Between a robot's frame and one of its wheels, this part holds the gearmotor and the inner hinges of two suspension arms. Measured from the motor's axis and the frame's outer face, the frame offers a 61 mm hole and four M6 nuts at ±38 mm across and ±16 mm in height; the gearmotor's face lies in that plane, with a 30 mm pilot 3 mm high and four M5 threads on a 45 mm circle, and a 32 mm shaft coupling begins 7 mm out. The arms swing on 8 mm shoulder screws with 11 mm of M6 thread, 15 mm out and 30 mm above and below the axis, their 15 mm long bushes facing each other 31.2 mm apart above and 56.2 mm below; loads are 26 N m of motor torque, 1.8 kN on the lower hinge and 650 N on the upper, outdoors, for 800 parts a year.

Both hinges must stay true to the motor's pilot, so plate and lugs are one piece of 6061-T6, milled and anodised. The base is 92 × 75 × 6 mm and ends 1 mm short of the coupling. The motor's screws are sunk flush in it.

The lugs are 31 and 56 mm wide, which leaves 0.1 mm of play at each bush. Each shoulder stands in a reamed seat that takes the bending off its thread.

A lower screw carries 0.9 kN about 7.6 mm outside the lug. In a seat 9 mm deep the edge pressure is near 125 MPa. At 4 mm it would pass 500 MPa, too much for the alloy, so the lower seats are 9 mm deep. The lightly loaded upper ones are 4 mm deep, and there the opposed screws reach 15 mm into a half width of 15.5 mm.

The part in CadQuery (millimetres):

```python
"""Motor mount. Takes the gearmotor on its back and both arms on its lugs; z points outward, y up."""

from math import radians, sqrt, tan
import cadquery as cq

BOTH = (1, -1)
CLEAR = {3: 3.4, 4: 4.5, 5: 5.5, 6: 6.6}  # clearance holes, ISO 273 medium
SINK_D = 11.2  # countersink for ISO 10642 M5
PIVOT_Z = 30
MOUNT_T, MOUNT_PIVOT = 6, 15
BLOCK_H = 15
PIN_D = 8
PIN_SUNK, ROOT_SUNK = 4, 9  # the shoulder stands in a reamed seat, which takes the bending off the thread; deeper where the springs load it
WIDE_LUG, NARROW_LUG = 28, 15.5  # half widths of the lower and the upper lug
MOUNT_Y, MOUNT_SCREW_Y, MOUNT_SCREW_Z = 46, 38, 16
LUG_Z = PIVOT_Z + BLOCK_H / 2
TAP_DEPTH, TAP_DRILL_DEPTH, BREAK, LUG_LEAD = 13, 16, 0.4, 1  # thread and drill depths below the seat; chamfers of the holes and of the lugs
SPIGOT_D = 30
MOTOR_PCD = 45
MOUNT_SCREWS = [(sy * MOUNT_SCREW_Y, sz * MOUNT_SCREW_Z) for sy in BOTH for sz in BOTH]
MOTOR_SCREWS = [(sx * MOTOR_PCD / sqrt(8), sy * MOTOR_PCD / sqrt(8)) for sx in BOTH for sy in BOTH]


def turned(*steps):
    """Half section of a round piece along z; each step is a diameter and where it lies."""
    points = [(0, steps[0][1]), *[(d / 2, z) for d, z in steps], (0, steps[-1][1])]
    return cq.Workplane("XZ").polyline(points).close()


def drilled_end(d, start, depth):
    """The tap drill's hole beyond a blind thread, with its point."""
    return [(d, -start), (d, -depth), (0.01, -depth - d / 2 / tan(radians(59)))]


def pivot_seat(sunk=PIN_SUNK):
    """Seat and M6 thread for a shoulder screw, from z = 0 downward."""
    return turned(
        (PIN_D + 2 * BREAK, 0),
        (PIN_D, -BREAK),
        (PIN_D, -sunk),
        (6, -sunk),
        (6, -sunk - TAP_DEPTH),
        *drilled_end(5, sunk + TAP_DEPTH, sunk + TAP_DRILL_DEPTH),
    ).revolve(360, (0, 0, 0), (0, 1, 0))


def lug_outline(half_width, end):
    """A lug of the motor mount, with lead-ins where the arm's bushes slide on."""
    inner, outer = end * (LUG_Z - BLOCK_H), end * LUG_Z
    half = [(half_width - LUG_LEAD, outer), (half_width, outer - end * LUG_LEAD), (half_width, inner)]
    return half + [(-x, y) for x, y in reversed(half)]


mount = (
    cq.Workplane("XY")
    .box(2 * MOUNT_Y, 2 * LUG_Z, MOUNT_T, centered=(True, True, False))
    .edges("|Z")
    .fillet(4)
    .faces(">Z")
    .workplane(origin=(0, 0, MOUNT_T))
    .hole(SPIGOT_D)
    .edges("%CIRCLE")
    .edges(cq.selectors.RadiusNthSelector(-1))
    .chamfer(BREAK)
    .faces(">Z")
    .workplane(origin=(0, 0, MOUNT_T))
    .pushPoints(MOUNT_SCREWS)
    .hole(CLEAR[6])
    .faces(">Z")
    .workplane(origin=(0, 0, MOUNT_T))
    .pushPoints(MOTOR_SCREWS)
    .cskHole(CLEAR[5], SINK_D, 90)
)

for end, lug, sunk in ((-1, WIDE_LUG, ROOT_SUNK), (1, NARROW_LUG, PIN_SUNK)):
    mount = mount.union(
        cq.Workplane("XY").polyline(lug_outline(lug, end)).close().extrude(MOUNT_PIVOT + BLOCK_H / 2)
    )
    for side in BOTH:
        mount = mount.cut(
            pivot_seat(sunk)
            .rotate((0, 0, 0), (0, 1, 0), side * 90)
            .translate((side * lug, end * PIVOT_Z, MOUNT_PIVOT))
        )

result = mount
```
